Needed: 400,000 springs a year that hold a drone's folding arm at both ends of its swing. The spring rides in the arm and presses on a fixed hinge post. Datum: the post's axis, with u toward the arm's tip and heights from the arm's underside.

- The post is 8 mm in diameter. It has two V-grooves 0.9 deep, their flanks 66° from the groove's middle plane, each 8° beyond a stop. The stops are 130° apart.
- The arm's motor twists it with up to 20 N mm; hold it on its stop with at least 30.
- Two ribs in the arm back the spring at u 5.1, with 14.2 clear between them. The side walls are 15.2 apart.
- The hub's window toward the post is 6.4 wide.
- Free height is from 1 to 8.5. Wires pass below 3.9 on one side of the window, left or right depending on the arm. The nearest is 1.3 thick, centred 5.1 from the arm's middle at a height of 3.1.
- It is worked by hand at every flight, in dry air, and dropped in without fastening.

The moment comes from the groove's flank. With the nose 8° off the groove's middle, the push is turned by 90 - 66 + 8 = 32°. About 11.5 N on a nose whose arc is centred 5.1 mm from the axis gives 11.5 × tan 32° × 5.1 = 37 N mm.

A strip 0.3 mm thick, bent between ribs 14.2 mm apart, gives that force within the small space. It is extra-hard stainless 301, notched from strip, cut off and formed.

The shape is a T. Wings 4.5 mm high reach the ribs and pass over the wires. The 6.6 mm stem is 7.3 mm high, so the nose bears on a long line of the post. The nose is 5.3 mm wide at its foot and passes the window.

Riding over the full post bends it most, to an estimated 1,100 MPa. The stem therefore runs into the wings with a 2 mm radius. Full-hard 301 may yield at 965 MPa, so the strip must be extra hard, with a yield strength of at least 1,250 MPa. With the stem on the floor, the wings' underside lies at a height of 3.8, and the radius reaches down to 1.8 beside the stem; both reach into the wires' way below 3.9, and the nearest wire clears them by less than 0.1 mm. It can rub there as the spring flexes, so the notched edges must be tumbled free of burrs. Force and life are to be tested.

The model, in FreeCAD:

```python
"""Detent leaf. A T along x with a nose that points up; its underside is z = 0, and its long edge y = 0.
In the arm it stands on its stem: z points to the post, from u 5.1, and y points down."""

import math
import FreeCAD as App
import Part
from FreeCAD import Vector

WALL = 1
GAP = 0.1  # between pieces that are fixed to each other
ARM_H = 9.5
LEAF_T = 0.3
LEAF_W = 4.5
LEAF_L = 15.1
LEAF_R = 1.2
LEAF_BEND = 48
LEAF_NOSE = 1.6
LEAF_STEM = 6.6
LEAF_NOTCH = 2  # the radius with which the stem runs into the wings
tan = lambda degrees: math.tan(math.radians(degrees))
sin = lambda degrees: math.sin(math.radians(degrees))
cos = lambda degrees: math.cos(math.radians(degrees))


def corners(points):
    """Each corner (u, v, radius) of a closed outline, with the directions that enter and leave it."""
    flat = [Vector(p[0], 0, p[1]) for p in points]
    return [(p, (p - flat[k - 1]).normalize(), (flat[(k + 1) % len(flat)] - p).normalize(), points[k][2] if len(points[k]) > 2 else 0) for k, p in enumerate(flat)]


def outline(points):
    """A closed wire through the corners, each rounded by its radius."""
    edges, ends = [], []
    for p, a, b, r in corners(points):
        half = a.getAngle(b) / 2
        ends.append((p - a * (r * math.tan(half)), p + (b - a).normalize() * (r / math.cos(half) - r) if r else None, p + b * (r * math.tan(half))))
    for (start, middle, end), after in zip(ends, ends[1:] + ends[:1]):
        if middle is not None:
            edges.append(Part.Arc(start, middle, end).toShape())
        if (after[0] - end).Length > 1e-6:
            edges.append(Part.LineSegment(end, after[0]).toShape())
    return Part.Wire(edges)


def both(half):
    """An outline that is symmetric about u = 0, from its half."""
    return [*half, *((-p[0], *p[1:]) for p in half[::-1] if p[0])]


LEAF_MID = LEAF_R + LEAF_T / 2
LEAF_SLOPE = (LEAF_NOSE - 2 * LEAF_MID * (1 - cos(LEAF_BEND))) / sin(LEAF_BEND)
LEAF_FLAT = LEAF_L / 2 - 2 * LEAF_MID * sin(LEAF_BEND) - LEAF_SLOPE * cos(LEAF_BEND)
LEAF_H = ARM_H - 2 * (WALL + GAP)  # the stem stands on the arm's floor, at a height of 1, and the wires pass under the wings

corner = LEAF_L / 2 - LEAF_FLAT - LEAF_MID * tan(LEAF_BEND / 2)
shift = LEAF_T * tan(LEAF_BEND / 2)
corner_low, corner_high = corner - shift / 2, corner + shift / 2
lower = [(LEAF_L / 2, 0), (corner_low, 0, LEAF_R + LEAF_T), (0, corner_low * tan(LEAF_BEND), LEAF_R)]
upper = [(LEAF_L / 2, LEAF_T), (corner_high, LEAF_T, LEAF_R), (0, LEAF_T + corner_high * tan(LEAF_BEND), LEAF_R + LEAF_T)]
leaf = Part.Face(outline(both(lower) + both(upper)[::-1])).extrude(Vector(0, LEAF_H, 0))

notch = Part.makeBox(LEAF_L - LEAF_STEM, LEAF_H, LEAF_T, Vector(LEAF_STEM / 2, LEAF_W, 0))
inner = Vector(LEAF_STEM / 2, LEAF_W, LEAF_T / 2)
notch = notch.makeFillet(LEAF_NOTCH, [e for e in notch.Edges if (e.CenterOfMass - inner).Length < 1e-6])
leaf = leaf.cut(notch).cut(notch.mirror(Vector(0, 0, 0), Vector(1, 0, 0)))

result = leaf
Part.show(result)
```
